Two small servo motors in a robot's forearm each drive a toothed belt. Each motor needs a mount on which it slides to tighten the belt. Datum: the motor's axis at mid-travel, on the face that the mount lies on; x along the belt, mm.

- Motor: 40 mm frame, 30 mm pilot, 4.5 mm holes on a 46 mm circle, flange 5 thick. It hangs through a window 46 × 49 centred at (0, −3).
- Seat: a pocket 50 × 68 centred at (0, −12), with M4 threads at (±11, −36).
- The belt runs 20 above the seat and pulls with up to 170 N along x. Its pulley starts 13.65 above the seat.
- Travel of at least ±2 along x.
- Both places are alike: 1,600 a year.

The window is as wide as the mount can be, so the mount rests only on the strip below it and carries the motor as a cantilever. The belt, 20 mm above the seat, twists it with 170 × 20 = 3,400 N mm. In a steel plate 44 × 4 mm that is about 15 MPa and a twist of 0.07°, which the belt doesn't notice. Hence 4 mm S235.

The plate is 66 mm high and leaves 3 mm on each side of the pocket. Two slots, 9 × 4.5 mm, give the motor ±2.5 mm along the belt.

A 30.3 mm hole centres the motor on its pilot. Two M4 threads on a diagonal take its screws from behind, so no nuts stand under the pulley.

Laser cutting makes outline, hole and slots in one go. Tapping, tumbling and zinc plating follow.

CAD program (build123d, mm):

```python
"""Motor plate."""

import math
from collections import namedtuple
from build123d import *

Tap = namedtuple("Tap", "face m depth spots through fine", defaults=([(0, 0)], False, 0))
Pocket = namedtuple("Pocket", "face length width corner depth over", defaults=(0, 0))
Slot = namedtuple("Slot", "face length width depth over", defaults=(0,))
Servo = namedtuple("Servo", "frame pilot circle m flange body cap cap_length shaft shaft_length key sockets cord")


def facing(normal, x=0, y=0, z=0):
    """The plane through (x, y, z) that looks along the normal."""
    return Plane((x, y, z), x_dir=(0, 1, 0) if normal[0] else (1, 0, 0), z_dir=normal)


def polar(radius, angle):
    return radius * math.cos(math.radians(angle)), radius * math.sin(math.radians(angle))


def ring(circle, count, start=0):
    return [polar(circle / 2, start + k * 360 / count) for k in range(count)]


def corners(length, width):
    return [(length / 2, width / 2), (-length / 2, width / 2), (-length / 2, -width / 2), (length / 2, -width / 2)]


UP = (0, 0, 1)
PITCH = {3: 0.5, 4: 0.7, 5: 0.8, 6: 1, 8: 1.25, 10: 1.5, 12: 1.75, 16: 2}
CLEAR = {3: 3.4, 4: 4.5, 5: 5.5, 6: 6.6, 8: 9, 10: 11, 16: 18}
DRAFT = 1.5
SERVO_40 = Servo(40, 30, 46, 4, 5, 84, 37, 20, 8, 25, 3, (), 0)
MOTOR_PLATE_T, MOTOR_PLATE_W, MOTOR_PLATE_H, MOTOR_PLATE_DROP, MOTOR_PLATE_SPOTS = 4, 44, 66, 12, [(-11, -36), (11, -36)]


def contour(circles, grow=0):
    """The face inside a chain of arcs (x, y, radius) and their tangents, anticlockwise; a negative radius is hollow."""
    rounds = [(Vector(x, y), radius + grow) for x, y, radius in circles]
    runs = []
    for (a, ra), (b, rb) in zip(rounds, rounds[1:] + rounds[:1]):
        out = Vector(polar(1, math.degrees(math.atan2((b - a).Y, (b - a).X) - math.acos((ra - rb) / (b - a).length))))
        runs.append((a + out * ra, b + out * rb))
    edges = []
    for (start, end), (after, _) in zip(runs, runs[1:] + runs[:1]):
        edges += [Edge.make_line(start, end), Edge.make_tangent_arc(end, end - start, after)]
    return Face(Wire(edges))


def oblong(x, y, length, width, radius):
    """The chain of a rectangle with round corners."""
    return [(x + u, y + v, radius) for u, v in corners(length - 2 * radius, width - 2 * radius)]


def slab(circles, plane, depth, edge=0, grow=0, draft=DRAFT):
    """A contour drawn out from a plane with draft (backward if depth is negative), its far edge rounded."""
    with BuildPart() as body:
        extrude(contour(circles, grow), amount=abs(depth), dir=UP, taper=draft)
        if edge:
            fillet(body.faces().sort_by(Axis.Z)[-1].edges(), edge)
    solid = body.part.solid()
    return (solid if depth > 0 else solid.mirror(Plane.XY)).transform_shape(plane.reverse_transform)


def turned(profile, plane=Plane.XY):
    """A profile of (radius, height) or (radius, height, fillet) revolved about the plane's normal."""
    with BuildPart() as body:
        with BuildSketch(Plane.XZ) as section:
            Polygon(*[point[:2] for point in profile], align=None)
            for r, z, blend in (point for point in profile if len(point) == 3):
                fillet(section.vertices().sort_by_distance((r, z, 0))[0], blend)
        revolve(axis=Axis.Z)
    return body.part.solid().transform_shape(plane.reverse_transform)


def removed(feature):
    """The solids that a machined feature takes away."""
    if isinstance(feature, Pocket):
        return [slab(oblong(0, 0, feature.length, feature.width, feature.corner), feature.face.offset(-feature.depth), feature.depth + feature.over, draft=0)]
    if isinstance(feature, Slot):
        with BuildPart() as tool:
            with BuildSketch(feature.face.offset(feature.over)):
                SlotOverall(feature.length, feature.width)
            extrude(amount=-feature.over - feature.depth)
        return [tool.part]
    if isinstance(feature, Tap):
        pitch = feature.fine or PITCH[feature.m]
        core, floor = (feature.m - pitch) / 2, -feature.depth - 3 * pitch
        end = [(feature.m / 2, floor)] if feature.through else [(feature.m / 2, -feature.depth), (core, -feature.depth), (core, floor)]
        profile = [(0, 1), (feature.m / 2, 1), *end, (0, floor)]
    else:
        r, lead = feature.d / 2, feature.lead
        mouth = [(r + lead, feature.over), *([(r + lead, 0)] if feature.over else []), (r, -lead)] if lead else [(r, feature.over)]
        profile = [(0, feature.over), *mouth, (r, -feature.depth), (0, -feature.depth)]
    tool = turned(profile)
    return [tool.moved(feature.face.location * Pos(*spot)) for spot in feature.spots]


def cut(*features):
    """Machines the features into the piece that is being built."""
    for feature in features:
        add(removed(feature), mode=Mode.SUBTRACT)


MOTOR_PLATE_TAPS = Tap(facing(UP, z=MOTOR_PLATE_T), SERVO_40.m, MOTOR_PLATE_T, ring(SERVO_40.circle, 2, 135), True)


def motor_plate_blank():
    with BuildSketch() as outline:
        with Locations((0, -MOTOR_PLATE_DROP)):
            RectangleRounded(MOTOR_PLATE_W, MOTOR_PLATE_H, 6)
        Circle(SERVO_40.pilot / 2 + 0.15, mode=Mode.SUBTRACT)
        with Locations(MOTOR_PLATE_SPOTS):
            SlotOverall(9, CLEAR[4], mode=Mode.SUBTRACT)  # the motor slides to tighten its belt
    return outline.sketch


with BuildPart() as plate:
    extrude(motor_plate_blank(), amount=MOTOR_PLATE_T)
    cut(MOTOR_PLATE_TAPS)

result = plate.part
```
